Each motor of our 13 g toy quadcopter needs a piece that holds it down and keeps its rotor off walls. Use the motor's axis as datum, x outboard, z from the ground, mm.

The can is 6.0 in diameter with its top at z 14.2. A pod of 7.4 outside diameter encloses it up to z 9.4. The pod has a lug on each flank (±y), 1.7 wide, reaching 4.2 from the axis, flat below at z 8.2 and ramped above. The rotor is 30 across; its blades come down to z 16.3, and its 2.4 hub ends at z 14.6. Flat walls can approach square to the two directions 45° either side of outboard. Nothing may reach further than 20.5 along those directions.

In a 1.5 m drop the motor pushes up with 10 N. The piece goes on from above before the rotor and must come off for repairs. We use 400,000 a year, indoors.

Holding the motor and fending off walls both need a tough, springy material, so this is one PA6 moulding.

A cap with a 0.6 mm roof sits on the can, and six ribs at 5.84 mm across stop it rocking. Its 4.2 mm hole clears the hub.

Two loops snap under the lugs with a 0.4 mm catch and 0.25 mm play for scatter in the parts. Their four legs, about 0.7 x 0.7 mm each, carry 10 N at 5 MPa. The loops are open at the top, so mould steel reaches down to form the catch without slides.

Two 1.0 mm struts carry a 1.1 mm rail, 19.6 mm out at its middle. The rail's ends turn up beside the rotor and reach about 20 mm towards each wall, against 15 mm for the blades. The arc covers only the outboard side, which saves mass but leaves the blades open inboard and above.

CAD program (FreeCAD, mm):

```python
"""Guard."""

import FreeCAD as App
import Part
from FreeCAD import Vector
from math import cos, radians, sin, tan

DRAFT = 0.7
SLOPE = tan(radians(DRAFT))
THROUGH = 25  # length of a cut that goes right through
FRAME_PARTING = 8.2
GRIP_D = 5.84
GRIP_LAND = 2.8
CAP_D, CAP_RIM, CAP_TOP, CAP_HOLE, CAP_EDGE = 7.3, 10.9, 14.8, 4.2, 0.5
CAP_BORE, CAP_ROOF = 6.14, 0.6
CAP_RIBS, CAP_RIB_D = 6, 0.5  # crush ribs, which keep the cap from rocking on the can
GUARD_Z = 11.4
LOOP_W, LOOP_SLOT, LOOP_IN, LOOP_OUT, LOOP_BOTTOM, LOOP_TOP = 3.9, 2.1, 3.8, 4.5, 7.2, 12.1
LOOP_FLARE = 0.25
LATCH_PLAY = 0.25  # takes up the scatter of pod, motor and cap
LOOP_BAR = FRAME_PARTING - LATCH_PLAY  # the bar hooks under the pod's lug
RAIL_D, RAIL_REACH, RAIL_R, RAIL_ANGLE = 1.1, 19.6, 16, 26
KNEE_R, TIP_RISE, TIP_LENGTH = 2.5, 41, 6.4
STRUT_D, STRUT_ROOT, STRUT_ANGLE = 1, (3.2, 0.6), 19
WEB, FORK_END, GUSSET = 0.6, 5.9, 1.9
CAP_PIP_D, CAP_PIP_AT = 1.4, 4.1
ROOF_PIP_D, ROOF_PIP_AT = 0.7, 2.7
UP = Vector(0, 0, 1)


def on_rail(angle):
    return Vector(RAIL_REACH - RAIL_R + RAIL_R * cos(radians(angle)), RAIL_R * sin(radians(angle)), GUARD_Z)


def ring(diameter, center, way, seam):
    """A circle square to way, which starts on the side of seam."""
    circle = Part.Wire(Part.makeCircle(diameter / 2))
    circle.Placement = App.Placement(center, App.Rotation(seam, way.cross(seam), way, "ZXY"))
    return circle


def polygon(points):
    return Part.Face(Part.makePolygon([*points, points[0]]))


def slab(points, half):
    """A polygon extruded by the vector half to either side."""
    return polygon(points).translated(half * -1).extrude(half * 2)


def turned(profile):
    """A profile of (radius, z) points revolved about the z axis."""
    return polygon([Vector(x, 0, z) for x, z in profile]).revolve(Vector(0, 0, 0), UP, 360)


def guard_rail():
    """The round rail with its two upturned tips."""
    knees, rises, ends = [], [], []
    for side in (-1, 1):
        way = Vector(-sin(radians(RAIL_ANGLE)), side * cos(radians(RAIL_ANGLE)), 0)
        knee = [on_rail(side * RAIL_ANGLE) + way * (KNEE_R * sin(radians(a))) + UP * (KNEE_R * (1 - cos(radians(a)))) for a in (0, TIP_RISE / 2, TIP_RISE)]
        rise = way * cos(radians(TIP_RISE)) + UP * sin(radians(TIP_RISE))
        knees.append(knee)
        rises.append(rise)
        ends.append(knee[-1] + rise * TIP_LENGTH)
    path = Part.Wire([curve.toShape() for curve in (
        Part.LineSegment(ends[0], knees[0][-1]),
        Part.Arc(*reversed(knees[0])),
        Part.Arc(on_rail(-RAIL_ANGLE), on_rail(0), on_rail(RAIL_ANGLE)),
        Part.Arc(*knees[1]),
        Part.LineSegment(knees[1][-1], ends[1]),
    )])
    seam = (UP - rises[0] * UP.dot(rises[0])).normalize()
    rail = path.makePipeShell([ring(RAIL_D, ends[0], rises[0], seam)], True, False)
    return rail.makeFillet(RAIL_D * 0.4, [edge for face in rail.Faces if isinstance(face.Surface, Part.Plane) for edge in face.Edges])


def latch_loops():
    strap = [(2.5, CAP_RIM), (LOOP_IN - 0.04, CAP_RIM), (LOOP_IN, LOOP_BOTTOM + 0.3), (LOOP_IN + 0.2, LOOP_BOTTOM), (LOOP_OUT - 0.05, LOOP_BOTTOM),
             (LOOP_OUT, GUARD_Z), (LOOP_OUT - 0.4, LOOP_TOP), (2.5, LOOP_TOP)]
    side = [(LOOP_W / 2 - 0.15, LOOP_BOTTOM), (LOOP_W / 2, GUARD_Z), (LOOP_W / 2 - 0.1, LOOP_TOP), (LOOP_SLOT / 2 + LOOP_FLARE, LOOP_TOP), (LOOP_SLOT / 2, LOOP_BAR)]
    outline = side + [(-x, z) for x, z in reversed(side)]
    loop = slab([Vector(x, 0, z) for x, z in outline], Vector(0, THROUGH, 0))
    loop = loop.makeFillet(0.5, [e for e in loop.Edges if e.BoundBox.ZMax < LOOP_BOTTOM + 0.01 and e.BoundBox.YLength > THROUGH])
    return [slab([Vector(0, way * y, z) for y, z in strap], Vector(LOOP_W, 0, 0)).common(loop) for way in (-1, 1)]


def make_guard():
    radius = CAP_D / 2
    guard = turned([(0, CAP_RIM), (radius, CAP_RIM), (radius, GUARD_Z), (radius - SLOPE * (CAP_TOP - GUARD_Z), CAP_TOP), (0, CAP_TOP)])
    guard = guard.makeFillet(CAP_EDGE, [e for e in guard.Edges if e.CenterOfMass.z > CAP_TOP - 0.01])
    parts = latch_loops()  # two latch loops
    parts.append(guard_rail())
    for side in (-1, 1):
        root, end = Vector(STRUT_ROOT[0], side * STRUT_ROOT[1], GUARD_Z), on_rail(side * STRUT_ANGLE)
        way = (end - root).normalize()
        # strut
        parts.append(Part.Face(ring(STRUT_D, root, way, Vector(0, 0, -1))).extrude(end - root))
        # web between strut and rail
        parts.append(slab([end, on_rail(side * (RAIL_ANGLE - 0.5)), end - way * GUSSET], UP * (WEB / 2)))
        # rib from the strut up the cap
        parts.append(slab([root, root + way * (GUSSET + 0.4), root + UP * (GUSSET - 0.3)], way.cross(UP) * (WEB / 2)))
    # web in the fork
    spread = STRUT_ROOT[1] + (FORK_END + 0.6 - STRUT_ROOT[0]) * abs(way.y / way.x)
    fork = [(STRUT_ROOT[0], -STRUT_ROOT[1]), (FORK_END + 0.6, -spread), (FORK_END - 0.3, 0), (FORK_END + 0.6, spread), STRUT_ROOT]
    parts.append(slab([Vector(x, y, GUARD_Z) for x, y in fork], UP * (WEB / 2)))
    parts.append(Part.makeSphere(CAP_PIP_D / 2, Vector(-CAP_PIP_AT, 0, GUARD_Z)))  # inboard pip
    parts.append(Part.makeSphere(ROOF_PIP_D / 2, Vector(ROOF_PIP_AT, 0, CAP_TOP - 0.05)))  # pip on the roof
    for part in parts:
        guard = guard.fuse(part)
    # seat on the motor, shaft hole
    seat = CAP_TOP - CAP_ROOF
    guard = guard.cut(turned([(0, CAP_RIM), (CAP_BORE / 2 + 0.2, CAP_RIM), (CAP_BORE / 2 + 0.03, CAP_RIM + 0.3), (CAP_BORE / 2 - 0.01, seat),
                              (CAP_HOLE / 2, seat), (CAP_HOLE / 2 + 0.05, CAP_TOP), (0, CAP_TOP)]))
    rib = Part.makeCylinder(CAP_RIB_D / 2, GRIP_LAND, Vector(GRIP_D / 2 + CAP_RIB_D / 2, 0, seat - GRIP_LAND))
    rib = rib.makeChamfer(CAP_RIB_D / 3, [e for e in rib.Edges if e.CenterOfMass.z < seat - GRIP_LAND + 0.01])
    for i in range(CAP_RIBS):
        guard = guard.fuse(rib.rotated(Vector(0, 0, 0), UP, i * 360 / CAP_RIBS))
    return guard.removeSplitter()


result = make_guard()
Part.show(result)
```
